To level a laboratory balance, the user turns a wheel on each of its two rear feet. The wheel sits on a metal stud that bears on the bench. Heights are above the bench.

- Grip the stud's smooth 10 mm shank, which is cylindrical from 2 to 7 mm.
- Pass on about 40 N mm, the estimated friction of the foot's thread under load.
- Remain below 7.5 mm, where the base's underside comes at the lowest setting, and clear of the bench.
- Be reachable from the side: the base's edge lies 14.9 mm from the stud's axis.
- Turn in either direction with one or two fingers, through two turns each way.
- Withstand water and 70% ethanol.
- 6,000 a year.

With only 7.5 mm of height available, the wheel is a flat disc, 4.5 mm thick, from 2.5 to 7 mm above the bench. It is ABS, injection-moulded round the stud, so there is no separate joint to assemble.

At 38 mm diameter it projects 4.1 mm past the base's edge. The rim force is then 40 / 19 = 2.1 N. Eight hollows, 2.5 mm deep, let a fingertip push it round from the side, and even at their bottom the rim stands 1.6 mm outside the base.

A ring-shaped recess, 2 mm deep in the top, leaves 2.5 mm below it and about 2.5 mm round the stud. Without it the disc would be solid and more likely to sink as it cools.

The wheel holds on the smooth shank by its shrinkage alone. Whether that carries 40 N mm is to be tested. The same shrinkage, about 0.5%, keeps the ABS round the stud in tension, and ethanol can crack ABS under lasting tension. So the test must include wheels on their studs that have been wetted repeatedly with 70% ethanol. If these crack, the wheel needs a plastic that stands ethanol under tension, such as polypropylene.

CAD program (build123d, mm):

```python
"""Foot wheel."""

from build123d import *

DRAFT = 1
M8 = 8
STUD_PROFILE = [(0, 0), (5, 0, 2), (5, 7), (3.1, 7), (3.1, 9.5), (M8 / 2, 9.5), (M8 / 2, 25), (3, 26), (0, 26)]
WHEEL_D, WHEEL_Z, WHEEL_H, WHEEL_LOBES = 38, 2.5, 4.5, 8
ADD = Mode.ADD
CUT = Mode.SUBTRACT


def level(z):
    return Plane.XY.offset(z)


def outline(corners, inset=0):
    """A sketch through corners (u, v) or (u, v, radius)."""
    with BuildSketch() as sketch:
        with BuildLine():
            Polyline(*[c[:2] for c in corners], close=True)
        make_face()
        for u, v, r in (c for c in corners if len(c) == 3 and c[2]):
            fillet(sketch.vertices().sort_by_distance((u, v, 0))[0], r)
        if inset:
            offset(amount=-inset, kind=Kind.INTERSECTION)
    return sketch.sketch


def pad(plane, shape, depth, draft=0, mode=ADD):
    """Extrudes corners or a sketch from a plane; the draft narrows it on its way."""
    for face in (outline(shape) if isinstance(shape, list) else shape).faces():
        solid = Solid.extrude(face, (0, 0, depth))
        if draft:
            flanks = solid.faces().filter_by(Plane.XY, reverse=True)
            solid = solid.draft(flanks, Plane.XY, draft if depth > 0 else -draft)
        add(plane * solid, mode=mode)


def turned(profile, mode=ADD):
    """Revolves corners (r, z) about z."""
    revolve((Plane.XZ * outline(profile)).faces(), Axis.Z, mode=mode)


def round_piece(profile):
    with BuildPart() as piece:
        turned(profile)
    return piece.part


def make_foot_stud():
    return round_piece(STUD_PROFILE)


with BuildSketch() as lobes:
    Circle(WHEEL_D / 2)
    with PolarLocations(WHEEL_D / 2 + 2, WHEEL_LOBES, 180 / WHEEL_LOBES):
        Circle(4.5, mode=CUT)
    fillet(lobes.vertices(), 1.5)
with BuildPart() as wheel:
    pad(level(WHEEL_Z), lobes.sketch, WHEEL_H, DRAFT)
    top = WHEEL_Z + WHEEL_H
    turned([(7.5, top), (8, top - 2, 0.8), (13.5, top - 2, 0.8), (14, top)], CUT)
    add(make_foot_stud(), mode=CUT)

result = wheel.part
```
